In a robot's elbow this output gear is fixed to a hollow shaft, and a 13-tooth pinion of module 1.5, shifted +0.4, rolls round it at 84.75 mm, with a ratio of 100:13, 0.07 mm of backlash and up to 400 N m. Along the shaft, the housing lid's bearing hub of 104 mm diameter ends at z 33 and the 85 mm bearing in it at z 33.5, the shaft's 73 mm flange at z 47 has twelve M6 threads and two 6 mm dowels on radius 30 round a 48 mm seat, and from z 55 another wheel sweeps to within 37 mm of the axis. A second toothed ring of 80 mm bore turns on this gear from z 42.1 to 54 under a 2 mm snap ring at z 48.5, and eight springs, 11 mm thick and 20 long on radius 59, lie half in each and press them apart with 165 N m. The gears run in oil; 200 a year.

Its 100 teeth are shifted −0.4 to suit the pinion, and are 23 mm wide, from z 19 to 42. Drive peak and springs together load them with 565 / 0.075 = 7.5 kN, so the gear is 16MnCr5, hobbed and case hardened. The bore and the hub for the sprung ring are ground afterwards.

To save length, the gear is hollowed from below and sits over the bearing hub, with 1 mm to spare above it. An 8 mm web rests on the shaft's flange.

The 80 mm hub carries the sprung ring and has the snap ring's groove, with 3.35 mm of steel beyond it. Its last millimetre narrows to 72 mm, because the next wheel passes there.

Eight pockets take half of each spring. Two 5 mm holes let pins hold both sets of teeth in line until they mesh. The thinnest place is 2.4 mm, between the pockets' inner edges and the hollow.

CAD program (CadQuery, mm):

```python
"""Elbow gear."""

import math
import cadquery as cq

LEAD_IN = 0.5
BACKLASH = {0.8: 0.06, 1: 0.06, 1.5: 0.07, 2.5: 0.1}  # of a mesh, by its module: it covers 0.05 of run-out from the quench, the scatter of the bores, and 20 K between gears and housing
CLEARANCE = {3: 3.4, 4: 4.5, 5: 5.5, 6: 6.6, 8: 9, 10: 11, 12: 13.5, 16: 18}  # ISO 273 medium, but for M16, which has 17.5 there


def polar(radius, angle):
    return radius * math.cos(math.radians(angle)), radius * math.sin(math.radians(angle))


def ring_of(count, radius, start=0):
    return [polar(radius, start + 360 * k / count) for k in range(count)]


def flank(module, teeth, shift, backlash, over=0):
    """(radius, half angle of the tooth) from the root to the tip."""
    pressure, pitch = math.radians(20), module * teeth / 2
    tip = module * (teeth + 2 + 2 * shift) / 2
    base, root = pitch * math.cos(pressure), tip - 2.25 * module
    involute = lambda a: math.tan(a) - a
    thick = module * (math.pi / 2 + 2 * shift * math.tan(pressure)) - backlash
    radii = [root + (tip + over - root) * t for t in (0, 0.4, 1)]
    return [(r, math.degrees(thick / (2 * pitch) + involute(pressure) - involute(math.acos(base / r)))) for r in radii]


def gaps(module, teeth, shift, backlash, z0, z1):
    """The tooth gaps of an involute spur gear of 20 degrees, with one tooth on +X."""
    line = flank(module, teeth, shift, backlash, over=0.05)
    root, half = line[0]
    sketch = (
        cq.Workplane("XY", origin=(0, 0, z0))
        .circle(module * (teeth + 2 + 2 * shift) / 2 + 2)
        .moveTo(*polar(root, half - 360 / teeth))
    )
    for k in range(teeth):
        rise, fall = ([polar(r, 360 * k / teeth + way * a) for r, a in line] for way in (-1, 1))
        sketch = (
            sketch.lineTo(*rise[0])
            .threePointArc(rise[1], rise[2])
            .lineTo(*fall[2])
            .threePointArc(fall[1], fall[0])
        )
    return sketch.close().extrude(z1 - z0)


TAKE_UP_PLAY = 0.06  # of a take-up gear on its hub

MODULE, TEETH, SHIFT = 1.5, 100, -0.4
TIP = MODULE * (TEETH + 2 + 2 * SHIFT)
ELBOW_LID_Z = (3, 33)
ELBOW_GEAR_Z = (19, 42)
ELBOW_WHEEL_Z = (55, 71)
ELBOW_GEAR_BORE = 48
ELBOW_GEAR_WEB = 47
ELBOW_GEAR_HUB = (72, 55)
ELBOW_GEAR_DISH = 112
ELBOW_GEAR_SCREWS, ELBOW_GEAR_DOWELS = [spot for k, spot in enumerate(ring_of(14, 30)) if k % 7], ring_of(2, 30)

# The springs that lie half in the output gear and half in its take-up gear
SPRING_OUTSIDE, SPRING_FREE, SPRING_FITTED = 11, 25, 20
SPRING_COUNT, SPRING_RADIUS = 8, 59
POCKET_CORNER = 2.5  # radius in the pockets
SIDE_ROOM = 0.2

ELBOW_TAKE_UP_BORE, ELBOW_TAKE_UP_TOP, ELBOW_SETTING_HOLES = 80, ELBOW_WHEEL_Z[0] - 1, (64, 5)
ELBOW_SNAP_RING_BORE, ELBOW_SNAP_RING_WIDTH = 78.2, 2  # snap ring for shafts WR 80, 80x2
ELBOW_SNAP_RING_Z = 48.5
ELBOW_GEAR_HOLLOW = ((ELBOW_GEAR_DISH, ELBOW_LID_Z[1] + 1), (85, ELBOW_LID_Z[1] + 3), (74, ELBOW_GEAR_WEB))  # over the lid's hub, the bearing's cage and the shaft's flange

# The half section, anticlockwise, with a chamfer on each square outer corner
c = LEAD_IN
bottom, top = ELBOW_GEAR_Z
tip, seat, hub, bore = TIP / 2, (ELBOW_TAKE_UP_BORE - TAKE_UP_PLAY) / 2, ELBOW_GEAR_HUB[0] / 2, ELBOW_GEAR_BORE / 2
seat_top, hub_top = ELBOW_TAKE_UP_TOP, ELBOW_GEAR_HUB[1]
(dish, dish_z), (cage, cage_z), (flange, web) = [(d / 2, z) for d, z in ELBOW_GEAR_HOLLOW]
section = [
    (tip - c, bottom), (tip, bottom + c),
    (tip, top - c), (tip - c, top),
    (seat, top),
    (seat, seat_top - c), (seat - c, seat_top),
    (hub, seat_top),
    (hub, hub_top - c), (hub - c, hub_top),
    (bore + c, hub_top), (bore, hub_top - c),
    (bore, web + c), (bore + c, web),
    (flange, web),
    (flange, cage_z + c), (flange + c, cage_z),
    (cage, cage_z),
    (cage, dish_z + c), (cage + c, dish_z),
    (dish, dish_z),
    (dish, bottom + c), (dish + c, bottom),
]
body = cq.Workplane("XZ").polyline(section).close().revolve(360, (0, 0, 0), (0, 1, 0))
body = body.cut(gaps(MODULE, TEETH, SHIFT, BACKLASH[MODULE] / 2, *ELBOW_GEAR_Z))

# Snap ring groove
body = body.cut(
    cq.Workplane("XY", origin=(0, 0, ELBOW_SNAP_RING_Z))
    .circle(ELBOW_SNAP_RING_BORE)
    .circle(ELBOW_SNAP_RING_BORE / 2)
    .extrude(ELBOW_SNAP_RING_WIDTH + 0.15)
)

# Screws and dowels
body = body.cut(
    cq.Workplane("XY", origin=(0, 0, ELBOW_GEAR_WEB - 1))
    .pushPoints(ELBOW_GEAR_SCREWS)
    .circle(CLEARANCE[6] / 2)
    .extrude(hub_top - ELBOW_GEAR_WEB + 2)
)
body = body.cut(
    cq.Workplane("XY", origin=(0, 0, ELBOW_GEAR_WEB - 1))
    .pushPoints(ELBOW_GEAR_DOWELS)
    .circle(6 / 2)
    .extrude(hub_top - ELBOW_GEAR_WEB + 2)
)


def strip(room, long):
    """A pocket's cutter, from the end on which the spring bears."""
    floor = top - SPRING_OUTSIDE / 2 - 0.1
    return (
        cq.Workplane("XY", origin=(SPRING_RADIUS, (long - SPRING_FITTED) / 2, floor))
        .rect(SPRING_OUTSIDE + 2 * room, long)
        .extrude(top + 1 - floor)
        .edges("|Z")
        .fillet(POCKET_CORNER)
    )


# Spring pockets: one end of each is flat across the whole spring, and bears on it; the other leaves room for its free length
pocket = strip(SIDE_ROOM, SPRING_FREE + 2).union(strip(POCKET_CORNER, 2 * POCKET_CORNER + 0.5))
for k in range(SPRING_COUNT):
    body = body.cut(pocket.rotate((0, 0, 0), (0, 0, 1), 360 * k / SPRING_COUNT))

# Setting holes
setting_radius, setting_d = ELBOW_SETTING_HOLES
body = body.cut(
    cq.Workplane("XY", origin=(0, 0, bottom - 1))
    .pushPoints(ring_of(2, setting_radius, 180 / SPRING_COUNT))
    .circle(setting_d / 2)
    .extrude(top - bottom + 2)
)

result = body
```
